Each removable wing of a drone ends in a rib that closes the section and takes the pull of the latch that holds the wing on. Take the main joiner's axis as datum, x aft and z up. The joiner's sleeve is 22 mm across. A second joiner of 12 mm lies at (95, -3.8); it must fix the wing's angle but not its place fore and aft. A 36 x 12 mm power plug is bonded in at (64, -2.3). The latch's hook stands on the outboard face with M3 screws at x = 39, z = -6.3 and 5.7; the latch pulls it with 144 N, mostly downward, which loads the upper screw with about 190 N. The inside of the skins starts 82 ahead of the datum, has a chord of 263 and a flat underside at z = -13.7. Two are fitted per aircraft, so 200 a year.

The latch decides the material. It puts 190 N into one M3 screw for as long as the wing is on, and a plastic rib would creep under the head. In 4 mm 6061-T6 the shear round a 5.7 mm head is 190 / (π x 5.7 x 4) = 2.7 MPa. The rib is flat, so it is laser-cut.

The outline follows the skins less 0.08 mm for glue and stops at 90% of the chord, before the section gets too thin to be useful. The sleeve's hole is 22.3 mm. The second joiner gets a slot 13.4 long and 12.25 high: it holds the height within 0.25 mm and leaves 1.4 mm fore and aft, so two rods never fight over the wing's place. The plug's opening has 0.15 mm of glue room.

Three rounded windows take out weight. The nearest stops about 7 mm short of the hook's screw holes.

CAD program (CadQuery, mm):

```python
"""Root rib.

x runs aft from the aircraft's nose and z up from the ground, so the main joiner's axis lies at x = 410, z = 217.3. The rib's thickness is centred on y = 0.
"""

import math
import cadquery as cq

BOND = 0.15  # glue line
CLEAR = {2: 2.4, 2.2: 2.6, 2.5: 2.9, 3: 3.4, 4: 4.5, 5: 5.5, 6: 6.6}  # clearance holes by screw size
STUB = ((60, 318, 596), (100, 327, 592))  # span station, leading and trailing edge at each end of a panel
INNER = (STUB[1], (380, 347, 588))
ROOT_Y = INNER[0][0]
NOSE_OF_WING = (347, 212.5)
INCIDENCE = 2.1
CAMBER = (0.20, 0.27, 0.24)  # weights of the upper surface at nose, middle and tail
FLAT_FROM = 0.2  # the underside is flat aft of this share of the chord
SKIN = 1.0
RIB_END = 0.9
JOINER, REAR_JOINER = (410, 217.3, 20, 750), (505, 213.5, 12, 750)  # station, height, diameter, length
SLOT_PLAY = (1.4, 0.25)
ROOT_RIB_T = 4
ROOT_PLUG, ROOT_PLUG_AT = (36, 12), (474, 215)
SIDE_LATCH = (449, 105, 169)
KEEPER_SCREWS = (211, 223)
CHORD = (
    cq.Workplane("XZ", origin=(NOSE_OF_WING[0], 0, NOSE_OF_WING[1]))
    .transformed(rotate=(0, 0, -INCIDENCE))
    .center(-NOSE_OF_WING[0], 0)
)  # the skins' parting plane


def between(rows, t):
    """The values at t on the straight line through two rows (t, values...)."""
    a, b = rows
    return [u + (v - u) * (t - a[0]) / (b[0] - a[0]) for u, v in zip(a[1:], b[1:])]


def wing_point(nose, tail, u, side):
    """Station and height over the chord of the inside of the skin, at the share u squared of the chord."""
    t, chord = u * u, tail - nose - 2 * SKIN
    if side > 0:
        high = u * (1 - t) * (CAMBER[0] * (1 - t) ** 2 + 2 * CAMBER[1] * t * (1 - t) + CAMBER[2] * t * t)
    else:
        high = -math.tan(math.radians(INCIDENCE)) * (1 - t) * math.copysign(math.sqrt(1 - (1 - min(t / FLAT_FROM, 1)) ** 2), u)
    return cq.Vector(nose + SKIN + chord * t, chord * high, 0)


def wing_line(nose, tail, side, offset, end=1.0):
    """Points on the upper (1) or lower (-1) line of a wing section, offset outward from the inside of the skin."""
    points = []
    for u in (k / 24 * math.sqrt(end) for k in range(25)):
        way = (wing_point(nose, tail, u + 1e-4, side) - wing_point(nose, tail, u - 1e-4, side)).normalized()
        point = wing_point(nose, tail, u, side) + cq.Vector(-way.y, way.x, 0) * (offset * side)
        points.append((point.x, point.y))
    return points


def window(x0, x1, y0, y1, radius):
    """A cutter for a rounded opening through the rib."""
    return (
        cq.Workplane("XZ")
        .center((x0 + x1) / 2, (y0 + y1) / 2)
        .rect(x1 - x0, y1 - y0)
        .extrude(ROOT_RIB_T, both=True)
        .edges("|Y")
        .fillet(radius)
    )


# The inside of the wing, less the glue line
nose, tail = between(INNER, ROOT_Y + ROOT_RIB_T)
upper, lower = (wing_line(nose, tail, side, -0.08, RIB_END) for side in (1, -1))
rib = (
    CHORD.spline(upper, parameters=list(range(25)))
    .lineTo(*lower[-1])
    .spline(lower[-2::-1], parameters=list(range(25)), includeCurrent=True)
    .close()
    .extrude(ROOT_RIB_T / 2, both=True)
)

# Keeper screws, joiner sleeve, rear joiner's guide slot and root plug
rib = (
    rib.copyWorkplane(cq.Workplane("XZ"))
    .pushPoints([(SIDE_LATCH[0], z) for z in KEEPER_SCREWS])
    .circle(CLEAR[3] / 2)
    .cutThruAll()
    .moveTo(*JOINER[:2])
    .circle((JOINER[2] + 2 + 2 * BOND) / 2)
    .cutThruAll()
    .moveTo(*REAR_JOINER[:2])
    .slot2D(REAR_JOINER[2] + SLOT_PLAY[0], REAR_JOINER[2] + SLOT_PLAY[1])
    .cutThruAll()
    .moveTo(*ROOT_PLUG_AT)
    .rect(ROOT_PLUG[0] + 2 * BOND, ROOT_PLUG[1] + 2 * BOND)
    .cutThruAll()
)

result = (
    rib.cut(window(350, 393, 207.5, 223, 7))
    .cut(window(427, 440, 207.5, 225, 5))
    .cut(window(517, 540, 206.5, 213, 3))
)
```
